Design the fitting that ties one arm's tube to the centre frame of a six-rotor drone. Measure from the aircraft's vertical axis, x outward along the arm, with z = 0 on the top face of the floor plate.

- Floor plate below z = 0 and deck above z = 26, both 2.5 mm thick and ending at x = 128.5. Each has M3 screw holes at x = 100.5 and 123, y = ±19.
- The arm's tube, 42 mm outside, lies on z = 39 and starts at x = 140.
- Batteries stand above the deck, from z = 30 up, out to x = 136.
- The power lead and its 16 × 8.4 mm plug pass outward between the plates, along y = 0, and into the tube.
- At floor level the hull's wall begins 145 mm from the axis.

At full throttle the rotor lifts with 80 N at x = 775. Weight counts. We need 1,200 a year.

The tube's axis lies 13 mm above the deck's underside, so the part must step up just outside the batteries while leaving its middle open for the lead. That shape, 1,200 times a year, suits investment casting in A356, treated to T6 (yield at least 165 MPa).

It is a fork under a sleeve. Two cheeks stand between the plates, with a 7 mm boss at each screw position, tapped M3 from both faces. The sleeve runs from x = 139 to 169 and is bored to 42.2 mm, which leaves 0.1 mm all round for adhesive.

The step is the weak place. There the moment is 80 × 0.646 = 52 N m. The cheeks thicken to 8 mm and the corner has an R10 blend. Two cheeks 26 mm high give 1,800 mm³, so 29 MPa nominal; the corner will see several times that, and a load test must confirm it.

The two plate faces are milled in one set-up and the bore is cut from them, so that all arms lie level.

CAD program (CadQuery, mm):

```python
"""Spar root, for the arm's tube. Heights count from the ground: the floor plate's top face, z = 0 in the brief, is at z = 336 here."""

import cadquery as cq

ARM_Z = 375  # axis of the arm's tube
RIM_R = 44  # the hull's underside lies this far below the axis
BELLY_Z = ARM_Z - RIM_R
SPAR_D = 42
FRAME_T = 2.5
LIMITER_L = 2.5
FLOOR_Z = BELLY_Z + LIMITER_L
FLOOR_TOP = FLOOR_Z + FRAME_T
ROOT_H, ROOT_D, ROOT_BLEND, ROOT_BOSS_D, ROOT_TAP = 26, 46, 10, 7, 9
ROOT_CHEEK = [(100.5, 17.6, 20.4), (119, 17.6, 20.4), (128, 17.5, 25.5), (143, 17.5, 25.5), (167, 20, 22)]  # x, inner and outer y: thickest round the blend, where 80 N on the rotor gives 90 MPa; A356-T6 yields at 165
ROOT_SCREWS = [(x, y) for x in (100.5, 123) for y in (-19, 19)]
ROOT_SLEEVE = (139, 169)
ROOT_BORE = SPAR_D + 0.2
DECK_Z = FLOOR_TOP + ROOT_H


def root_blank(stock=0):
    """A fork, through which the leads pass, under a sleeve for the spar; stock lies on its two faces."""
    inner, outer, (start, end) = ROOT_CHEEK[0][0], ROOT_CHEEK[-1][0], ROOT_SLEEVE
    low, high = FLOOR_TOP - stock, DECK_Z + stock
    side = (
        cq.Workplane("XZ")
        .polyline([(inner, low), (start - stock, low), (outer, ARM_Z - 10), (outer, ARM_Z), (start, ARM_Z), (start, high), (inner, high)])
        .close()
        .extrude(ROOT_D, both=True)
        .edges(cq.selectors.NearestToPointSelector((start, 0, high)))
        .fillet(ROOT_BLEND)
    )
    cheeks = (
        cq.Workplane("XY")
        .polyline([(x, y) for x, y, _ in ROOT_CHEEK] + [(x, y) for x, _, y in ROOT_CHEEK[::-1]])
        .close()
        .extrude(ARM_Z + ROOT_D)
        .mirror("XZ", union=True)
    )
    bosses = cq.Workplane("XY", origin=(0, 0, low)).pushPoints(ROOT_SCREWS).circle(ROOT_BOSS_D / 2).extrude(high - low)
    sleeve = cq.Workplane("YZ", origin=(start, 0, ARM_Z)).circle(ROOT_D / 2).extrude(end - start)
    return side.intersect(cheeks).union(bosses).union(sleeve)


def root_bore(d):
    """With its lead-in."""
    start, end = ROOT_SLEEVE
    return (
        cq.Workplane("XZ", origin=(0, 0, ARM_Z))
        .polyline([(start - 1, 0), (start - 1, d / 2), (end + (d - ROOT_BORE) / 2 - 0.5, d / 2), (end, (ROOT_BORE + 1) / 2), (end, 0)])
        .close()
        .revolve(360, (0, 0), (1, 0))
    )


root = root_blank().cut(root_bore(ROOT_BORE))
for z, normal in ((DECK_Z, (0, 0, 1)), (FLOOR_TOP, (0, 0, -1))):
    root = (
        root.copyWorkplane(cq.Workplane(cq.Plane((0, 0, z), (1, 0, 0), normal)))
        .pushPoints(ROOT_SCREWS)
        .cboreHole(2.5, 3, ROOT_TAP, ROOT_H / 2)
    )

result = root
```
